Design the first bone of a finger on a hand-powered wooden hand. A rod pulls it, it swings about 68 degrees round the knuckle, and it carries the fingertip at its far end.

Measured from the knuckle's axis, with x toward the fingertip's joint:
- It turns on three fixed pegs of 4 x 3 mm section: at the knuckle, at the fingertip's joint (55.5, 0), and at the rod, 13 mm from the knuckle and 58 degrees above the x axis.
- When the finger is open, the link must come to rest on a fourth peg centred at (10.9, -4.4), whose flat top is 2 mm above its centre.
- It runs in a lane 3.2 mm wide, with other pieces on both sides.
- The rod pulls with up to 25.5 N.
- Dry indoor use; the user may wax the pivots.

Yearly need: 12,000.

Three pivots and a stop have to fit into one flat piece, so I laser-cut it from 3 mm birch plywood with the grain along the finger. That leaves 0.2 mm of play in the lane.

A 4 x 3 peg measures 5 mm over its corners, so the holes are 5.3 mm. Round ends of 4.75 mm radius leave 2.1 mm of wood around them. A broad web joins the rod's hole to the knuckle and runs out into the slim shank.

The rod's 25.5 N at 13 mm makes 332 N mm, which 332 / 55.5 = 6 N at the far joint balances. Where the web ends, at x = 26, the link is about 7.3 mm deep and the stress is 6 x 29.5 / (3 x 7.3² / 6) = 6.6 MPa. It can therefore taper to 5.6 mm at the tip.

The lower edge has a flat at y = -2.4, which meets the top of the fourth peg squarely when the finger is open.

The model, in CadQuery:

```python
"""Finger link."""

from math import atan2, cos, degrees, dist, hypot, radians, sin
import cadquery as cq

T = 3
PEG_W = 4
RUN = 0.3                       # running clearance of a peg
PIVOT_D = hypot(PEG_W, T) + RUN     # a peg turns on its corners
BOSS = 4.75                     # radius of a link's end
KNUCKLE, STAY_PIVOT = (43, 21), (54, 17)
LINK_L = 55.5
LINK_HALF = 2.8
HORN, HORN_ANGLE = 13, 58           # where the rod pulls the link
KNUCKLE_OPEN = 2


def polar(length, angle, start=(0, 0)):
    return start[0] + length * cos(radians(angle)), start[1] + length * sin(radians(angle))


def heading(a, b):
    return degrees(atan2(b[1] - a[1], b[0] - a[0]))


def open_stop(knuckle, pivot, angle):
    """Where the link's flat rests on the fourth peg (at pivot) when the finger is open, measured from the knuckle."""
    along, across = polar(dist(knuckle, pivot), heading(knuckle, pivot) - angle)
    return along, across + PEG_W / 2


def outline(*corners):
    """A polygon; a third number rounds that corner."""
    points = [c[:2] for c in corners]
    shape = cq.Sketch().polygon(points + points[:1])
    for x, y, *radius in corners:
        if radius:
            shape = shape.vertices(cq.selectors.NearestToPointSelector((x, y, 0))).fillet(radius[0]).reset()
    return shape


def discs(radius, *centres):
    return cq.Workplane("XY").pushPoints(centres).circle(radius).extrude(T / 2, both=True)


horn, end, (stop, flat) = polar(HORN, HORN_ANGLE), (LINK_L, 0), open_stop(KNUCKLE, STAY_PIVOT, KNUCKLE_OPEN)

arm = (
    cq.Workplane("XY")
    .center(horn[0] / 2, horn[1] / 2)
    .slot2D(HORN + 2 * BOSS, 2 * BOSS, HORN_ANGLE)
    .extrude(T / 2, both=True)
)
# the lower edge rests on the fourth peg when the finger is open
profile = outline(
    (0, flat), (stop + 5, flat, 20), (28, -3.2, 20), (LINK_L, -LINK_HALF),
    (LINK_L, LINK_HALF), (22, 4.5, 12), polar(BOSS - 0.2, 45, horn), horn,
)
link = cq.Workplane("XY").placeSketch(profile).extrude(T / 2, both=True)

result = (
    arm.union(link)
    .union(discs(BOSS, end))
    .cut(discs(PIVOT_D / 2, (0, 0), horn, end))
)
```
